Rails and a belt on the face of a machine's bridge must be hidden from dust and fingers, while a carriage behind the cover reaches round it, above and below, to a head in front. Heights are from the bench. The cover mounts on the faces of two uprights that stand 752 mm apart inside and reach to 411 mm from the middle, with M4 threads 396 mm either side of the middle at heights 405 and 484. The carriage's arms sweep the whole length below 387 and above 509; behind the uprights' face 1 mm is free, and the head passes 10 mm in front of it. It carries nothing but its own weight; 120 a year.

With the arms sweeping above and below, the cover can be fixed only at its ends. Its height is what the arms leave: from 390 to 506 mm, 3 mm clear on both sides.

Folded edges would stiffen it, but there is 1 mm behind and 10 in front, where the screw heads also stand. It is a flat 2 mm aluminium panel, 804 x 116 mm. With button-head screws it stands out about 4 mm, well clear of the head.

The price is stiffness. Over 752 mm, a push of 10 N in the middle bends it by 4 mm or more, enough to touch the carriage. As it carries only itself, that is accepted.

The panel is laser-cut. A chamfer mill breaks the edges of both faces, because a panel this long cannot be tumbled, and powder coating finishes it.

The model, in CadQuery:

```python
"""Bridge cover."""

import cadquery as cq


def about(half, middle=0):
    """A span: from, to."""
    return middle - half, middle + half


def grid(us, vs):
    return [(u, v) for u in us for v in vs]


CLEAR = {2.5: 2.9, 3: 3.4, 4: 4.5, 5: 5.5, 6: 6.6, 8: 9}
PANEL = 2  # flat aluminium panels
FACE_SCREW_X = 396
COVER_SCREW_Z = (405, 484)
BRIDGE_COVER_HALF, BRIDGE_COVER_Z = 402, (390, 506)

cover = (
    cq.Workplane("XZ", origin=(0, 0, sum(BRIDGE_COVER_Z) / 2))
    .rect(2 * BRIDGE_COVER_HALF, BRIDGE_COVER_Z[1] - BRIDGE_COVER_Z[0])
    .extrude(PANEL)
    .edges("|Y")
    .fillet(1)
    .faces("<Y")
    .workplane(origin=(0, -PANEL, 0))
    .pushPoints(grid(about(FACE_SCREW_X), COVER_SCREW_Z))
    .hole(CLEAR[4])
)

result = cover
```
